This arm swings a shear's upper blade from -9.2 to +24 degrees on two bushes, 50 mm outside with 5 mm flanges, between thrust faces at y=0 and 58. In mm from the pivot (x outwards, y back, z up), the blade is 78 wide and 11.2 thick, front at y=0.08, its edge an arc of radius 5600 about (-303, 5515) from slope 3.8 to 17.1 degrees, with M10 screws 31 above it every 200 from slope 16.4, the seventh after 100; a 24 mm handle starts at (1002, 255), y=21, rising 3.9 degrees. A 20 mm weight bar ends flush with the hub's back (M12 at (-80, 33), (-60, 1); 10 mm dowels at (-102, 14), (-51, 41)), and a fixed 12 mm pin at (65, -6) locks both ends of the swing. A fixed bridge crosses over the hub, its underside at z=81 from x=-41 to 69. Expect 800 N at x=1800 and 200 N sideways at the tip; a gauge 6 mm above the table (z=-47) must pass behind the lowered blade.

Sideways stiffness matters most, because any give at the tip opens the blades. Ductile iron is stiffer than ordinary grey iron and stands knocks, and sand casting forms hub, lugs and ribs together.

- A 13 mm rib runs along the back, reaching y=135 near the hub and tapering to 34 at the tip. It is level when the arm is down, 14 mm above the table, so the gauge passes beneath. I estimate 0.26 mm of give per 100 N at the tip, to be tested. The expected 200 N would then open the blades 0.52 mm, where the shear's 1 mm steel sheet wants 0.1 at most, so the arm alone is too limp for a clean cut at the tip. I have therefore asked the lower blade's designer to shim it in a hollow curve, so that it presses on the upper where they cross: 0.5 mm past touching at the tip, about 0.07 halfway and nothing at the near end. At 200 N that leaves the tip 0.52 - 0.5 = 0.02 mm open, within the 0.1. An even slope won't do, because the blades would then bear near the pivot and still part at the tip.
- Pockets lighten the back but leave a 22 mm cross rib behind each of the outer five blade screws.
- The hub is 48 mm long, so the two bush flanges fill the 58 mm between thrust faces.
- The tail is milled back to y=33 for the weight bar.
- Two lugs, 313 mm apart, hold the handle in 24.2 mm bores with M8 set screws.
- Two blind holes in the hub's back take the lock pin, one for each end of the swing.

The part in CadQuery (millimetres):

```python
"""Arm."""

import math
import cadquery as cq

DRAFT = 1.2  # on all castings
STOCK = 3  # on cast faces that are machined
PIVOT_UP = 47
BUSH_D = 50
BUSH_FLANGE = 5
HOUSING_FACE = 58
LOCK_PIN = (65, -6)
DOWEL_HOLE, DOWEL_TIGHT = 18, 0.03  # the hole that keeps a dowel is reamed under size
BLADE_T, BLADE_GAP, BLADE_PITCH = 11.2, 0.08, 200  # the gap is drawn even, but shims press the blades together at the tip
EDGE_R, EDGE_CENTRE, EDGE_FROM, EDGE_TO = 5600, (-303, 5515), 3.8, 17.1
BLADE_W, BLADE_HOLE_UP, LAST_HOLE = 78, 31, 16.4
ARM_FACE, ARM_MID, ARM_BACK, ARM_UP = 8, 21, 36, 14
ARM_TOP_R, ARM_TOP_CENTRE, ARM_TIP, NOSE_X, ARM_NECK = 4350, (25, 4404), 17.7, 1318, (100, 36)
ARM_RIM, CROSS_RIB = 8, 22
RIB_OVER, ARM_RIB_T = 14, 13  # the arm's rib ends its stroke level, this far over the table, so that the back gauge passes under it
ARM_RIB = [(100, 50), (175, 135), (450, 135), (750, 112), (1000, 78), (1260, ARM_BACK - 2)]  # its depth along the arm
HUB_R, HUB_FACE, HUB_BACK = 55, BUSH_FLANGE, HOUSING_FACE - BUSH_FLANGE
HUB_BOSS = [(-36, -36, 25), (10, -52, 30), (165, -46, 12), (165, 40, 12), (ARM_NECK[0], 32, 60), (0, 50, 30), (-36, 36, 25)]  # joins hub and rib
TAIL_SOLE = -18
TAIL = [(0, 54), (-89, 56, 4), (-123, 3, 4), (-97, TAIL_SOLE, 8), (0, TAIL_SOLE)]
TAIL_SCREWS, TAIL_DOWELS, TAIL_STEP = [(-80, 33), (-60, 1)], [(-102, 14), (-51, 41)], -37.5  # ISO 8734 10 m6 dowels carry the weight's moment
HANDLE_D = 24
HANDLE_AT = (1002, 255)
HANDLE_SLOPE = 3.9
LUGS, LUG_D, LUG_L = (16, 329), 42, 28
SWING = (-9.2, 24)
BAR_T = 20
BAR_Y = HUB_BACK - BAR_T
PITCH = {6: 1, 8: 1.25, 10: 1.5, 12: 1.75, 16: 2}


def polar(centre, radius, angle):
    return centre[0] + radius * math.cos(math.radians(angle)), centre[1] + radius * math.sin(math.radians(angle))


def on_blade(up, angle):
    """The point that lies so far above the upper blade's edge, where the edge has that slope."""
    return polar(EDGE_CENTRE, EDGE_R - up, angle - 90)


def arm_top(x):
    return x, ARM_TOP_CENTRE[1] - math.sqrt(ARM_TOP_R**2 - (x - ARM_TOP_CENTRE[0]) ** 2)


def side(y):
    """The plane at y, drawn on in x and z; it faces the front."""
    return cq.Plane.named("XZ", (0, y, 0))


def facing(at, way):
    return cq.Plane(origin=at, normal=way)


def round_corner(wire, corner, radius):
    nearest = min(wire.Vertices(), key=lambda v: (v.Center() - cq.Vector(*corner)).Length)
    return wire.fillet2D(radius, [nearest])


def rounded(corners):
    """A closed wire through corners (u, v) or (u, v, radius)."""
    wire = cq.Wire.makePolygon([cq.Vector(*c[:2]) for c in corners], close=True)
    for c in corners:
        if len(c) > 2:
            wire = round_corner(wire, c[:2], c[2])
    return wire


def sketched(plane, wire):
    """A workplane with the wire laid on it, ready to extrude or revolve."""
    return cq.Workplane(plane).add(wire.moved(plane.location)).toPending()


def drafted(plane, wire, depth):
    """A boss or pocket that narrows away from the plane."""
    inset = abs(depth) * math.tan(math.radians(DRAFT))
    far = wire.offset2D(-inset, "intersection")[0].moved(cq.Location((0, 0, depth)))
    return cq.Workplane(obj=cq.Solid.makeLoft([wire, far], True).moved(plane.location))


def block(x, y, z):
    return cq.Workplane().box(x[1] - x[0], y[1] - y[0], z[1] - z[0], centered=False).translate((x[0], y[0], z[0]))


def turned(profile):
    """A solid of revolution about z through (radius, z)."""
    wire = rounded([(0, profile[0][1]), *profile, (0, profile[-1][1])])
    return sketched(side(0), wire).revolve(360, (0, 0, 0), (0, 1, 0)).val()


def tapped(d, depth, drilled):
    """A tapped hole down from z = 0, with the tap drill's hole and point under it."""
    core = round(d - PITCH[d], 1) / 2
    profile = [(0, 1), (d / 2, 1), (d / 2, -depth), (core, -depth), (core, -drilled), (0, -drilled - 0.6 * core)]
    return cq.Workplane("XZ").polyline(profile).close().revolve(360, (0, 0, 0), (0, 1, 0)).val()


BLADE_HOLES = [on_blade(BLADE_HOLE_UP, LAST_HOLE - i * math.degrees(BLADE_PITCH / EDGE_R)) for i in (0, 1, 2, 3, 4, 5, 5.5)]
LOCK_HOLES = [
    (cq.Location((0, 0, 0), (0, 1, 0), end) * cq.Location((LOCK_PIN[0], HUB_BACK, LOCK_PIN[1]))).toTuple()[0]
    for end in SWING
]
BLADE_SEAT_Y = BLADE_GAP + BLADE_T
HANDLE_WAY = cq.Vector(math.cos(math.radians(HANDLE_SLOPE)), 0, math.sin(math.radians(HANDLE_SLOPE)))
HANDLE_START = cq.Vector(HANDLE_AT[0], ARM_MID, HANDLE_AT[1])
LUG_AT = [HANDLE_START + HANDLE_WAY * s for s in LUGS]


def arm_casting():
    parting, tip, root = side(ARM_MID), on_blade(ARM_UP, ARM_TIP), on_blade(ARM_UP, EDGE_FROM - 0.3)
    hub = (
        cq.Workplane()
        .circle(HUB_R)
        .extrude(-1)
        .union(sketched(cq.Plane.named("XY"), rounded(TAIL)).extrude(-1))
        .faces(">Z")
        .wires()
        .val()
    )
    beam = (
        cq.Workplane()
        .moveTo(*root)
        .radiusArc(tip, ARM_UP - EDGE_R)
        .radiusArc(arm_top(NOSE_X), -68)
        .radiusArc(arm_top(160), ARM_TOP_R)
        .lineTo(*ARM_NECK)
        .lineTo(0, HUB_R - 1)
        .lineTo(0, 1 - HUB_R)
        .close()
        .val()
    )
    beam = round_corner(beam, ARM_NECK, 60)  # clears the bridge
    casting = (
        drafted(parting, hub, ARM_MID - HUB_FACE + STOCK)
        .union(drafted(parting, hub, ARM_MID - ARM_BACK))
        .union(drafted(parting, beam, ARM_MID - ARM_FACE))
        .union(drafted(parting, beam, ARM_MID - ARM_BACK))
        .union(drafted(side(ARM_BACK), rounded(HUB_BOSS), ARM_BACK - HUB_BACK - STOCK))
    )
    # pockets in the back leave a rib behind each blade screw
    low = lambda x: (x, EDGE_CENTRE[1] - math.sqrt((EDGE_R - ARM_UP - ARM_RIM) ** 2 - (x - EDGE_CENTRE[0]) ** 2), 10)
    high = lambda x: (x, arm_top(x)[1] - ARM_RIM, 10)
    stations, half = [x for x, _ in BLADE_HOLES[:-1]], CROSS_RIB / 2
    pockets = [[low(b + half), low(a - half), high(a - half), high(b + half)] for a, b in zip(stations, stations[1:])]
    pockets += [[low(stations[0] + half), low(tip[0] - 14), high(NOSE_X + 12), high(stations[0] + half)]]
    for corners in pockets:
        pocket = drafted(side(ARM_BACK), rounded(corners), ARM_BACK - ARM_MID)
        casting = casting.cut(pocket.faces("<Y").edges().fillet(5))
    # a rib along the back holds the tip to 0.26 mm of give per 100 N of side thrust
    band = rounded([(0, 0), (1300, 0), (1300, ARM_RIB_T), (0, ARM_RIB_T)]).moved(
        cq.Location((0, 0, 0), (0, 0, 1), -SWING[0]) * cq.Location((0, RIB_OVER - PIVOT_UP, 0))
    )
    plan = [(ARM_RIB[0][0], ARM_FACE), *ARM_RIB, (ARM_RIB[-1][0], ARM_FACE)]
    rib = drafted(side(ARM_MID - 2), band, -120).intersect(
        cq.Workplane().polyline(plan).close().extrude(300, both=True)
    )
    casting = casting.union(rib)
    lug = turned([(1, -LUG_L / 2 - 1.5), (LUG_D / 2, -LUG_L / 2, 2), (LUG_D / 2, LUG_L / 2, 2), (1, LUG_L / 2 + 1.5)])
    for at in LUG_AT:
        foot = arm_top(at.x)[1] - 8
        post = rounded([(at.x - 12, at.z), (at.x - 13, foot - 4), (at.x + 13, foot + 2), (at.x + 12, at.z)])
        casting = (
            casting.union(drafted(parting, post, 12))
            .union(drafted(parting, post, -12))
            .union(cq.Workplane(obj=lug.moved(facing(at, HANDLE_WAY).location)))
        )
    return casting


def blade_seat():
    """The step that the upper blade lies in: corners with their radii."""
    up, a, b = BLADE_W + 0.3, EDGE_FROM - 0.01, EDGE_TO + 0.01
    reach = (EDGE_R - up) / math.cos(math.radians((b - a) / 2 - 0.13))
    middle = (*on_blade(EDGE_R - reach, (a + b) / 2), EDGE_R - up)
    return [on_blade(-20, a), (*on_blade(up, a), 10), middle, (*on_blade(up, b), 10), on_blade(-20, b), on_blade(-60, (a + b) / 2)]


arm = (
    arm_casting()
    .cut(block((-150, 80), (-10, HUB_FACE), (-80, 80)))
    .cut(block((-60, ARM_RIB[0][0] - 2), (HUB_BACK, 70), (-70, 70)))
    .cut(block((-150, TAIL_STEP), (BAR_Y, 70), (-80, 80)))
    .cut(sketched(side(BLADE_SEAT_Y), rounded(blade_seat())).extrude(20))
    .cut(cq.Workplane(side(60)).pushPoints(BLADE_HOLES).circle(10 / 2).extrude(120))
    .cut(cq.Workplane(side(60)).circle(BUSH_D / 2).extrude(120))
)
for x, z in TAIL_SCREWS:
    arm = arm.cut(cq.Workplane(obj=tapped(12, 18.5, 21.5).moved(facing((x, BAR_Y, z), (0, 1, 0)).location)))
# reamed for one half of a 10 x 30 dowel
arm = arm.cut(cq.Workplane(side(BAR_Y)).pushPoints(TAIL_DOWELS).circle((10 - DOWEL_TIGHT) / 2).extrude(DOWEL_HOLE))
for at in LOCK_HOLES:
    lock_hole = turned([(0.1, -21.7), (12.5 / 2, -18), (12.5 / 2, 1)])
    arm = arm.cut(cq.Workplane(obj=lock_hole.moved(facing(at, (0, 1, 0)).location)))
for at in LUG_AT:
    arm = arm.cut(
        cq.Workplane(facing(at, HANDLE_WAY)).circle((HANDLE_D + 0.2) / 2).extrude((LUG_L + 8) / 2, both=True)
    ).cut(cq.Workplane(facing(at, (0, -1, 0))).circle(8 / 2).extrude(LUG_D))

result = arm
```
